Five sprung contacts plug a 32 A, 400 V module onto busbars. This part houses them and keeps fingers off. Sizes in mm from L1's centre, on the plane where the part meets its retainer.

- Contacts at x 0, 18, 36, 54, 72: each 8.3 wide, 15 high, reaching 27.3 ahead. The fourth stands 1.5 further out, the fifth 3. A busbar spreads each side by 0.7.
- Busbars, 3 thick and taller than the part, come in to 19.3 from the plane.
- Retainer pegs: 3 across, 2.2 long, at x 9, 11.5 up, and x 63, 11.5 down. The retainer's flange is welded on ultrasonically.
- The case's rear wall lies 2.6 to 4.8 ahead, with an opening 14.8 wide and 25.8 high for each contact. Behind it there is room from x −10 to 82, 29.4 high.
- Withdrawal drags each contact outward with about 17 N.
- A 12 mm finger must not touch a contact. The contacts run warm.
- 20,000 a year.

Warm live metal bears on this part, so it is moulded in flame-retardant polyamide with 30% glass. Each contact has a pocket 11.6 mm wide and about 16 mm high, which leaves the leaves room to spread. The pocket's 2.2 mm end wall stops the contact when the busbar drags it outward.

A slot through each shroud takes the busbar. Its floor is 18 mm from the plane, 1.3 mm deeper than the busbar reaches. It is 4 mm wide there and leans open by 3°, so the mould's steel can shut in it, and a lead-in widens its mouth to 6 mm.

The leaves' tips lie 2.4 mm behind the mouth, too deep for a 12 mm finger. From above and below the slot is open, so fins beside it run nearly 5 mm past the leaves' edges.

A flange 90 × 29 × 2.2 mm ties the five shrouds together, bears on the case's wall and has two 3.1 mm holes for the retainer's pegs. Two flat flanges would warm all over and weld poorly, so this one carries the weld's energy director: a sharp ridge 0.5 mm high along each long side, broken round the peg's hole. It lies 3 mm in from the edge, to keep the melt between the flanges. The pegs are already 1.7 mm into their holes when the ridges touch, and the retainer's flange stays flat.

The model, in FreeCAD:

```python
"""Contact carrier. A shroud for each contact; fins beside the blade's slot keep a finger off the leaves.
Drawn with L1's centre at x = 3, y outward from the retainer and z up."""

import FreeCAD as App
import Part
from FreeCAD import Vector
from math import cos, radians, sin, tan

DRAFT, PLAY = 0.6, 0.2
THIN_CORNER = 0.75
SHUT_OFF = 3  # the lean of notches and slots at which a mould's halves shut on each other
WALL = 2.2
POLE = 18
FORKS = [(3 + POLE * i, lead) for i, lead in enumerate((0, 0, 0, 1.5, 3))]  # x, and how far each leads: L1, L2, L3, neutral, earth
STRIP, FORK_BEND, FORK_GAP = 1.2, 2.4, 1.6
FORK_OUT, FORK_LEAN, FORK_FLARE, FORK_KNEE, FORK_TIP = 25, 6, 35, 4.5, 3
POCKET, SHROUD_WALL, FIN_HALF, BLADE_SLOT, BLADE_FLOOR = (11.6, 15.8), 1.5, 12.5, 4, 18
FLANGE_X, FLANGE_HALF, FLANGE_PEGS = (-6, 84), 14.5, [(12, 11.5), (66, -11.5)]
RIDGE = 0.5  # height of the weld's energy director, which melts as the flanges close


def block(x, y, z, draft=DRAFT):
    """A rib, pad or pocket over three spans; it narrows by the draft from the first end of the y span to the second."""
    (y1, in1), (y2, in2) = sorted([(y[0], 0), (y[1], lean(abs(y[1] - y[0]), draft))])
    return Part.makeWedge(
        x[0] + in1, y1, z[0] + in1, z[0] + in2, x[0] + in2,
        x[1] - in1, y2, z[1] - in1, z[1] - in2, x[1] - in2,
    )


def about(middle, size):
    return middle - size / 2, middle + size / 2


def lean(high, angle=DRAFT):
    return high * tan(radians(angle))


def fork_runs():
    """A leaf from its root: each bend, positive outward, and the straight that follows. The leg leans in to leave half of FORK_GAP."""
    r, out, back = FORK_BEND + STRIP / 2, radians(FORK_OUT), radians(FORK_LEAN)
    leg = (2 * r * (cos(back) - cos(out)) + FORK_KNEE * sin(out) - FORK_GAP / 2) / sin(back)
    return (FORK_OUT, FORK_KNEE), (-FORK_OUT - FORK_LEAN, leg), (FORK_LEAN + FORK_FLARE, FORK_TIP)


def fork_reach(lead):
    """The height of a leaf's outer tip above its root, with its lead and play."""
    r, heading, high = FORK_BEND + STRIP / 2, 0, 0
    for angle, long in fork_runs():
        turned = heading + radians(angle)
        high += r * abs(sin(turned) - sin(heading)) + long * cos(turned)
        heading = turned
    return high + STRIP / 2 * sin(heading) + lead + PLAY


def inside_corner(edge):
    """Whether an edge is in a pocket, at the root of a fin, or where shrouds and fins stand on the flange."""
    c = edge.CenterOfMass
    if abs(c.y - WALL) < 0.1:
        return FLANGE_X[0] + 1 < c.x < FLANGE_X[1] - 1 and abs(c.z) < FLANGE_HALF - 1
    return any(
        abs(c.x - x) < POCKET[0] / 2 + 0.7 and 0.1 < c.y < fork_reach(lead) + 0.1 and abs(c.z) < 10
        for x, lead in FORKS
    )


# The plate by which carrier and retainer are welded together
carrier = block(FLANGE_X, (0, WALL), about(0, 2 * FLANGE_HALF))

for x, lead in FORKS:
    tip = fork_reach(lead) + WALL
    carrier = carrier.fuse(
        block(about(x, POCKET[0] + 2 * SHROUD_WALL), (0, tip), about(0, POCKET[1] + 2 * SHROUD_WALL + 0.2))
    )
    for fin in about(x, BLADE_SLOT + 1.8):
        carrier = carrier.fuse(block(about(fin, 2.7), (0, tip), about(0, 2 * FIN_HALF)))
carrier = carrier.removeSplitter()

for x, lead in FORKS:
    carrier = carrier.cut(block(about(x, POCKET[0]), (0, fork_reach(lead)), about(0, POCKET[1] + 0.2)))

carrier = carrier.makeFillet(THIN_CORNER, [edge for edge in carrier.Edges if inside_corner(edge)])

# Each blade slot narrows from its lead-in to its floor
for x, lead in FORKS:
    tip = fork_reach(lead) + WALL
    wide = BLADE_SLOT + 2 * lean(tip - BLADE_FLOOR, SHUT_OFF)
    carrier = carrier.cut(block(about(x, wide), (tip, BLADE_FLOOR), about(0, 2 * FLANGE_HALF), SHUT_OFF))
    carrier = carrier.cut(block(about(x, BLADE_SLOT + 2), (tip, tip - 1.1), about(0, 2 * FLANGE_HALF), 45))

# The holes that locate one flange on the other
for x, z in FLANGE_PEGS:
    carrier = carrier.cut(Part.makeCylinder(3.1 / 2, WALL, Vector(x, 0, z), Vector(0, 1, 0)))

# The energy director: a 60 degree ridge along each long side, rooted in the flange and broken round the peg's hole
for x, z in FLANGE_PEGS:
    root = lean(2 * RIDGE, 30)
    for start, end in ((FLANGE_X[0] + 3, x - 4), (x + 4, FLANGE_X[1] - 3)):
        apex = Vector(start, -RIDGE, z)
        ridge = Part.makePolygon([apex, Vector(start, RIDGE, z - root), Vector(start, RIDGE, z + root), apex])
        carrier = carrier.fuse(Part.Face(ridge).extrude(Vector(end - start, 0, 0)))

result = carrier
Part.show(result)
```
